This housing carries a rehabilitation glove's drive. Datum: middle of its underside, x to the fingers. Outer faces: x = ±37.5, y = ±45; lid at z = 33.

Servos, 12.2 mm wide, ears at z = 23.6: wrist wall, y = ±10.75 and ±32.25; -y wall, x = -24. Each horn takes 25 N.

Board screws: (-28.8, -36.2), (3.2, -36.2), (-28.8, 33.8), (-3.8, 33.8). Battery: 24 × 56, at (21, -13), on 1 mm double-sided tape.

The +y wall (x, z) takes a rocker 13.2 × 19.4 (26, 17.5) and necks of 8 (11, 23.5), 7 (12.5, 10.5), 11 (-27.5, 12.6) and 6 mm (-26.5, 26).

Eyelets, two 1 mm legs 3 apart, z = 31: front, y = ±14, ±37, -42; +y wall, x = -16; -y wall, x = -34.5.

Lid screws, M2: end walls, y = ±21.5, z = 29.5. Hooks from below, toward the wrist, 6 wide, 11 long, undersides at z = 2.2; backs of stems at (-26, ±18), (-5, ±21); barbs 6.7 behind these, down to z = 1.7.

Keep it light. 30 yearly.

Thirty a year don't pay for a mould, so the box is printed in PETG, standing on its floor. The shape follows from that: ledges and eyelet bosses have 45° slopes beneath, and the servo slots have gabled roofs. All round holes are drilled in a jig.

Each servo's inner ear passes a slot and lies on a ledge, where a screw holds it. The case sits in a pocket 0.5 mm deep, which takes the horn's side load off that one screw.

Walls are 2 mm. To save mass, the floor and two wall panels are 1.2 mm where they carry little; round the hooks the floor stays 2 mm. The slots there are 11.6 × 6.6 mm, so that the hooks pass with play and grip the floor behind.

Bosses give the eyelets' legs 4 mm of depth. Posts lift the board 4.2 mm above the 2 mm floor level, and a fence 5 mm high, open at one end, keeps the battery from sliding; the tape under it holds it down.

CAD program (build123d, mm):

```python
"""Box. Its origin is the brief's datum, but EAR_Z and the heights of the parts in the thumb wall (+y) count from BOX_Z, 7 mm, below it."""

from build123d import *

STANDS = (Align.CENTER, Align.CENTER, Align.MIN)
HANGS = (Align.CENTER, Align.CENTER, Align.MAX)
PALM_H = 5
BOX_L, BOX_W, BOX_H, BOX_R = 75, 90, 33, 1
SEAM = 0.4
SEAM_D = 0.3
WALL = 2
EDGE = 0.4  # chamfer round the underside
RELIEF = 0.8  # the floor and two walls are thinner by this where they carry little
CATCH_PAD, PANEL_Z = (43, 54), (7, 24)  # the floor stays thick round the catches; from and to what height the walls are thin
PANELS = [(((BOX_L / 2, 0), 0), 80), (((9, -BOX_W / 2), -90), 48)]  # each one's seat, facing out, and its width
PAD_T = 2
BOX_Z = PALM_H + PAD_T
FLOOR_Z = BOX_Z + WALL
LUG_Y = 21.5
LID_SCREW_DROP = 3.5  # below the rim
CATCHES = [(-26, 18), (-5, 21)]  # the back of each hook's stem, to the left and the right
CATCH_W = 6
STEM_L = 3
CATCH_L = 8
CATCH_PLAY = 0.2
BARB_AT = 6.7
SERVO_L, SERVO_W = 22.8, 12.2
SERVO_UP, SERVO_DOWN = 6.8, 15.9  # case above and below the ears' underside
SERVO_AXIS = 6.1  # from the case's outer end
EAR_T = 2.5
EAR_PITCH = 27.8
POCKET_D, POCKET_PLAY = 0.5, 0.15  # the case's motor end sits in the wall
SERVO_REACH = SERVO_L - SERVO_AXIS - POCKET_D  # from the axis to the wall
SERVO_MID = SERVO_L / 2 - SERVO_AXIS
EAR_HOLE_X = SERVO_MID + EAR_PITCH / 2
SERVO_PITCH, THUMB_SERVO_X, EAR_Z = 21.5, -24, 30.6
SEATS = [*[((-BOX_L / 2, (1.5 - k) * SERVO_PITCH), 0) for k in range(4)], ((THUMB_SERVO_X, -BOX_W / 2), 90)]
SLOT_W, SLOT_H = SERVO_W + 2 * POCKET_PLAY, EAR_T + 0.3  # for the inner ear
GABLE_W, GABLE_H = 4.2, 7.4  # the slot's roof, which prints without support
LEDGE_D, RECESS_D = 3.3, 1.1
WIRE_HOLE = 1.1
EYE_R = 1.5
EYE_LEG = 4
EYE_BOSS_W = 5.8
EYE_DROP = 2
EXIT_Y, THUMB_EXIT_X = (37, 14, -14, -37), -16
CORNER_EYES = [((-34.5, -BOX_W / 2), -90), ((BOX_L / 2, -42), 0)]  # spares at the near corners
EYE_SEATS = [*[((BOX_L / 2, y), 0) for y in EXIT_Y], ((THUMB_EXIT_X, BOX_W / 2), 90), *CORNER_EYES]  # facing out
GROMMET_X, GROMMET_Z = -27.5, 19.6  # in the thumb wall
GROMMET_HOLE = 11
BOARD_AT = (-12.8, -1.2)
BOARD_HOLES = [(-16, -35), (16, -35), (-16, 35), (9, 35)]
POST_D, POST_H = 5.5, 4.2
PACK_W = 24
PACK_L = 56
PACK_AT, PACK_PLAY = (21, -13), 0.6
FENCE_T, FENCE_H, FENCE_GAP = 1.6, 5, 14
SWITCH_X, SWITCH_Z = 26, 24.5
SWITCH_CUT = (19.4, 13.2)
JACK_X, JACK_Z = 11, 30.5  # clear of the board, which lifts out past it
JACK_D = 8
BUTTON_X, BUTTON_Z = 12.5, 17.5
BUTTON_D = 7
SETUP_X, SETUP_Z = -26.5, 33  # on the wrist side of the thumb's eyelet, so that plug and lead stay behind its line
SETUP_D = 6
EAR_PILOT = 1.6
EAR_PILOT_DEPTH = 6.5
LID_SCREW = (2, 7, 3.8, 0.9)
LID_CLEAR = 2.2
BOARD_PILOT = 1.75


def place(xy, z, angle=0):
    return Location((*xy, z), (0, 0, angle))


def spot(location, *point):
    """A point of a placed piece."""
    return (location * Pos(*point)).position


def on_wall(seat, z):
    """A plane on a wall's outer face, its z along the seat's angle, its y up."""
    return Plane(place(seat[0], z, seat[1]) * Plane.YZ.location)


def corbel(seat, top, depth, height, way):
    """The side view of a block inside a wall, with a slope of 45 degrees under it for printing."""
    near, far = way * WALL / 2, way * (WALL + depth)
    with BuildSketch(Plane(place(seat[0], top, seat[1]) * Plane.XZ.location)) as side:
        with BuildLine():
            Polyline((near, 0), (far, 0), (far, -height), (near, -height - abs(far - near)), close=True)
        make_face()
    return side.sketch


LID_SEATS = [((way * BOX_L / 2, y), 90 - 90 * way) for way in (1, -1) for y in (LUG_Y, -LUG_Y)]  # facing out
BOARD = place(BOARD_AT, FLOOR_Z + POST_H)
POSTS = [tuple(spot(BOARD, *xy, 0))[:2] for xy in BOARD_HOLES]
EAR_SCREWS = [tuple(spot(place(xy, 0, angle), EAR_HOLE_X - SERVO_REACH, 0, 0))[:2] for xy, angle in SEATS]


def thumb_wall(x, z):
    return on_wall(((x, BOX_W / 2), 90), z)


def box_holes():
    """Each hole: its mouth, its way in, diameter, depth, countersink."""
    down = Vector(0, 0, -1)
    into = lambda plane, *sizes, aside=0: (plane.origin + plane.x_dir * aside, -plane.z_dir, *sizes)
    return [
        *[(Vector(*xy, EAR_Z - BOX_Z), down, EAR_PILOT, EAR_PILOT_DEPTH, 0) for xy in EAR_SCREWS],
        *[(Vector(*xy, WALL + POST_H), down, BOARD_PILOT, WALL + POST_H + 1, 0) for xy in POSTS],
        *[into(on_wall(seat, BOX_H - EYE_DROP), WIRE_HOLE, EYE_LEG + 0.5, 0, aside=leg) for seat in EYE_SEATS for leg in (EYE_R, -EYE_R)],
        *[into(on_wall(seat, BOX_H - LID_SCREW_DROP), LID_CLEAR, WALL + 1, LID_SCREW[2]) for seat in LID_SEATS],
        into(thumb_wall(GROMMET_X, GROMMET_Z - BOX_Z), GROMMET_HOLE, WALL + 0.5, 0),
        into(thumb_wall(JACK_X, JACK_Z - BOX_Z), JACK_D + 0.2, WALL + 0.5, 0),
        into(thumb_wall(BUTTON_X, BUTTON_Z - BOX_Z), BUTTON_D + 0.2, WALL + 0.5, 0),
        into(thumb_wall(SETUP_X, SETUP_Z - BOX_Z), SETUP_D + 0.2, WALL + 0.5, 0),
    ]


def drill(holes):
    for mouth, way, d, depth, sink in holes:
        with Locations(Plane(origin=mouth, z_dir=-way)):
            Cylinder(d / 2, depth, align=HANGS, mode=Mode.SUBTRACT)
            with Locations((0, 0, -depth)):
                Cone(0, d / 2, 0.3 * d, align=HANGS, mode=Mode.SUBTRACT)
            if sink:
                Cone(d / 2, sink / 2, (sink - d) / 2, align=HANGS, mode=Mode.SUBTRACT)


ledge = EAR_Z - BOX_Z
with BuildPart() as box:
    with BuildSketch():
        RectangleRounded(BOX_L, BOX_W, BOX_R)
    extrude(amount=BOX_H)
    chamfer(box.edges().group_by(Axis.Z)[0], EDGE)
    with BuildSketch(Plane.XY.offset(WALL - RELIEF)):
        RectangleRounded(BOX_L - 2 * WALL, BOX_W - 2 * WALL, BOX_R)
    extrude(amount=BOX_H, mode=Mode.SUBTRACT)
    with Locations((WALL - BOX_L / 2, 0, WALL)):
        Box(*CATCH_PAD, RELIEF, align=(Align.MIN, Align.CENTER, Align.MAX))
    for seat, width in PANELS:  # their roofs are sloped for printing
        with BuildSketch(Plane(place(seat[0], 0, seat[1]) * Plane.XZ.location)):
            low, high = PANEL_Z
            Polygon((-WALL, low), (RELIEF - WALL, low), (RELIEF - WALL, high), (-WALL, high + RELIEF), align=None)
        extrude(amount=width / 2, both=True, mode=Mode.SUBTRACT)
    for seat in EYE_SEATS:  # bosses for the eyelets' legs
        extrude(corbel(seat, BOX_H, EYE_LEG - WALL, 2 * EYE_DROP, -1), amount=EYE_BOSS_W / 2, both=True)
    for seat in SEATS:  # each servo's inner ear passes a gabled slot, which its case covers but for 0.6 mm at the top, and lies on a ledge
        extrude(corbel(seat, ledge, LEDGE_D, EAR_PILOT_DEPTH, 1), amount=SERVO_W / 2 - 2, both=True)
        with BuildSketch(on_wall(seat, ledge)):
            Polygon((0, 0), (SLOT_W / 2, 0), (SLOT_W / 2, SLOT_H), (GABLE_W / 2, GABLE_H), (0, GABLE_H), align=None)
            mirror(about=Plane.YZ)
        extrude(amount=WALL, mode=Mode.SUBTRACT)
        with BuildSketch(on_wall(seat, ledge).offset(WALL)):  # the ear screw's way down
            Rectangle(GABLE_W, BOX_H, align=(Align.CENTER, Align.MIN))
        extrude(amount=-RECESS_D, mode=Mode.SUBTRACT)
        with BuildSketch(Plane(place(seat[0], ledge, seat[1]) * Plane.XZ.location)):  # the pocket that locates the case, its roof sloped
            low, high = -SERVO_DOWN - POCKET_PLAY, SERVO_UP + POCKET_PLAY
            Polygon((0, low), (POCKET_D, low), (POCKET_D, high), (0, high + POCKET_D), align=None)
        extrude(amount=SLOT_W / 2, both=True, mode=Mode.SUBTRACT)
    with Locations(*[(BOX_L / 2 - WALL - SEAM / 2, way * BOX_W / 2) for way in (1, -1)]):  # seams beside the front corners
        Box(SEAM, 2 * SEAM_D, BOX_H, align=STANDS, mode=Mode.SUBTRACT)
    with Locations(*[(x, way * y, WALL) for x, y in CATCHES for way in (1, -1)]):  # keyholes for the hooks, and dimples for their barbs
        wide, from_back = CATCH_W + 3 * CATCH_PLAY, (Align.MIN, Align.CENTER, Align.MAX)
        Box(STEM_L + CATCH_L + 3 * CATCH_PLAY, wide, WALL, align=from_back, mode=Mode.SUBTRACT)
        with Locations((-CATCH_L, 0)):
            Box(CATCH_L - BARB_AT + 2 * CATCH_PLAY, wide, 2 * CATCH_PLAY, align=from_back, mode=Mode.SUBTRACT)
    with BuildSketch(Plane.XY.offset(WALL - RELIEF)):  # posts for the board
        with Locations(*POSTS):
            Circle(POST_D / 2)
    extrude(amount=RELIEF + POST_H)
    with BuildSketch(Plane.XY.offset(WALL - RELIEF)):  # fence round the battery, run into the corner walls
        with Locations((PACK_AT[0] + WALL / 4, PACK_AT[1] - WALL / 4)):
            RectangleRounded(PACK_W + 2 * (PACK_PLAY + FENCE_T) + WALL / 2, PACK_L + 2 * (PACK_PLAY + FENCE_T) + WALL / 2, BOX_R)
        with Locations(PACK_AT):
            Rectangle(PACK_W + 2 * PACK_PLAY, PACK_L + 2 * PACK_PLAY, mode=Mode.SUBTRACT)
            Rectangle(FENCE_GAP, PACK_L, align=(Align.CENTER, Align.MIN), mode=Mode.SUBTRACT)  # open at the pack's free end
    extrude(amount=FENCE_H)
    with BuildSketch(thumb_wall(SWITCH_X, SWITCH_Z - BOX_Z)):  # for the rocker switch, whose rim is 21 x 15
        Rectangle(SWITCH_CUT[1], SWITCH_CUT[0])
    extrude(amount=-WALL, mode=Mode.SUBTRACT)
    drill(box_holes())

result = box.part
```
